The terminal box on top of an electric motor needs a lid that keeps out dust and hose water (IP55) and can be taken off on site. The box's rim is flat, 95 mm long and 88.9 mm wide outside, on a wall 4 mm thick. It has two M4 threads in opposite corners, 43.3 mm lengthwise and 40.2 mm across from its centre: seen from above with the length from left to right, at the upper left and lower right. Each is in the middle of a boss 9 mm square, level with the rim. The 400 V terminals stand up to 14 mm above the rim and need at least 6 mm of air to any metal. A strip of closed-cell foam, 3 mm wide and 2 mm thick, goes between lid and rim; it passes inside the screws and should be squeezed by about a third. 4,000 lids are made each year.

How far the foam is squeezed should not depend on how hard a fitter turns two screws. So the foam lies in a groove 3.2 mm wide and 1.3 mm deep, and the groove's outer lip lands on the rim. The 2 mm strip is then pressed by 35 %, and no further. An inner lip forms the groove's other side.

The lid is 26 mm high with a 2.5 mm roof, which leaves 9.5 mm of air over the terminals. The raised middle slopes down at both ends, to 9.2 mm at the edge, and its cut corners leave ledges 8.5 mm high. There the two screws pass through outside the foam, so their holes need no seal. At the rim the holes have widened to 4.9 mm and break 0.2 mm into the groove, but about 2 mm of pressed foam still lies on the boss between them and the inside of the box.

It is die-cast in A380 and used as cast, without machining. For that the walls have 1.5 degrees of draft, and the 4.5 mm screw holes widen toward the rim.

CAD program (FreeCAD, mm):

```python
"""Box lid."""

from math import radians, sqrt, tan

import FreeCAD as App
import Part
from FreeCAD import Vector

SIDES = (-1, 1)
DRAFT = 1.5
CLEAR = {4: 4.5, 5: 5.5, 6: 6.6, 10: 12}
FINS, FIN_PITCH, FIN_T, FIN_TIP = 8, 12.5, 2, 70
BANK_W = (FINS - 1) * FIN_PITCH + FIN_T
BOX_L = 95
BOX_TOP = 82
BOX_R = 3
BOX_W = BANK_W - 2 * (BOX_TOP - FIN_TIP) * tan(radians(DRAFT))
LID_H, LID_LEDGE, LID_CORNER, LID_WALL = 26, 8.5, 17, 2.5
LID_LIP = 1
LID_BOSS = 9
GASKET_W = 3
GASKET_PLAY = 0.1
GASKET_SET = 1.3
LID_SCREWS = [(s * 43.3, -s * 40.2) for s in SIDES]
UP = Vector(0, 0, 1)


def lean(depth, angle=DRAFT):
    return depth * tan(radians(angle))


def octagon(half_x, half_y, corner):
    quarter = [(half_x, half_y - corner), (half_x - corner, half_y)]
    half = quarter + [(-x, y) for x, y in quarter[::-1]]
    return half + [(-x, -y) for x, y in half]


def lid_opening(inset):
    return octagon(BOX_L / 2 - inset, BOX_W / 2 - inset, LID_BOSS + 1)


GASKET_GROOVE = GASKET_W + 2 * GASKET_PLAY
LID_ROOM = lid_opening(2 * LID_LIP + GASKET_GROOVE)


def tapered_prism(outline, height, angle=DRAFT):
    """Stands on a convex, counterclockwise outline, and narrows upwards."""
    base = [Vector(x, y, 0) for x, y in outline]
    top = []
    for before, point, after in zip(base[-1:] + base[:-1], base, base[1:] + base[:1]):
        m = UP.cross((point - before).normalize())
        n = UP.cross((after - point).normalize())
        shift = (m + n) * (lean(height, angle) / (1 + m.dot(n)))
        top.append(point + shift + UP * height)
    wires = [Part.makePolygon(points + points[:1]) for points in (base, top)]
    return Part.makeLoft(wires, True, True)


def rounded_rectangle(half_x, half_y, radius, z):
    points = [Vector(x, y, z) for x, y in octagon(half_x, half_y, radius)]
    m = radius * (1 - sqrt(0.5))
    edges = []
    for i, (sx, sy) in enumerate([(1, 1), (-1, 1), (-1, -1), (1, -1)]):
        start, end, after = points[2 * i], points[2 * i + 1], points[(2 * i + 2) % 8]
        middle = Vector(sx * (half_x - m), sy * (half_y - m), z)
        edges.append(Part.Arc(start, middle, end).toShape())
        edges.append(Part.LineSegment(end, after).toShape())
    return Part.Wire(edges)


def gasket_pocket():
    """Lies within the lid's outer lip, and passes inside the two screws."""
    x, y = BOX_L / 2 - LID_LIP, BOX_W / 2 - LID_LIP
    u, v = (abs(c) - CLEAR[4] / 2 for c in LID_SCREWS[0])
    half = [(x, y - 1.5), (x - 1.5, y), (-x, y)]
    pocket = tapered_prism(half + [(-a, -b) for a, b in half], GASKET_SET, 3)

    # the post around a screw widens upwards, with a conical corner
    d, h, far = lean(GASKET_SET, 3), GASKET_SET, 10
    corner = Vector(-u, v, 0)
    across = [(-far, 0), (0, 0), (d, h), (-far, h), (-far, 0)]
    side_x = Part.Face(Part.makePolygon([corner + Vector(a, 0, z) for a, z in across]))
    side_y = Part.Face(Part.makePolygon([corner + Vector(0, -a, z) for a, z in across]))
    cone = Part.makeCone(0, d, h, corner, UP, 90)
    cone.rotate(corner, UP, -90)
    post = [side_x.extrude(Vector(0, far, 0)), side_y.extrude(Vector(-far, 0, 0)), cone]
    return pocket.cut(post + [s.rotated(Vector(0, 0, 0), UP, 180) for s in post])


def lid_hump(outline, inset):
    """The raised middle of the lid, which slopes down at both ends."""
    top = BOX_L / 2 - LID_CORNER - 0.4 * inset
    height = LID_H - inset
    points = [(-top - height, 0), (top + height, 0), (top, height), (-top, height)]
    points = [Vector(x, -BOX_W, z) for x, z in points]
    side = Part.Face(Part.makePolygon(points + points[:1])).extrude(Vector(0, 2 * BOX_W, 0))
    ridges = [e for e in side.Edges
              if e.CenterOfMass.z > height - 0.01 and e.Length > BOX_W]
    side = side.makeFillet(4 - inset, ridges)
    return tapered_prism(outline, LID_H).common(side)


# the drafted sides run on from the ledge into the hump
block = Part.makeLoft([
    rounded_rectangle(BOX_L / 2, BOX_W / 2, BOX_R, 0),
    rounded_rectangle(BOX_L / 2 - lean(LID_H), BOX_W / 2 - lean(LID_H),
                      BOX_R - lean(LID_H), LID_H),
], True, True)
ledge = Part.makeBox(2 * BOX_L, 2 * BOX_W, LID_LEDGE, Vector(-BOX_L, -BOX_W, 0))
# 1 mm wider than the block all round, with the corner planes in place
hump = lid_hump(octagon(BOX_L / 2 + 1, BOX_W / 2 + 1, LID_CORNER + 1 + 2), 0)
lid = block.common(ledge.fuse(hump).removeSplitter()).removeSplitter()

# the inner lip
lip = tapered_prism(lid_opening(LID_LIP + GASKET_GROOVE), GASKET_SET, -3)
lid = lid.cut(gasket_pocket().cut(lip).removeSplitter())
lid = lid.cut(lid_hump(LID_ROOM, LID_WALL))
for x, y in LID_SCREWS:
    lid = lid.cut(Part.makeCone(CLEAR[4] / 2 + lean(LID_LEDGE), CLEAR[4] / 2, LID_LEDGE,
                                Vector(x, y, 0)))

result = lid.removeSplitter()
Part.show(result)
```
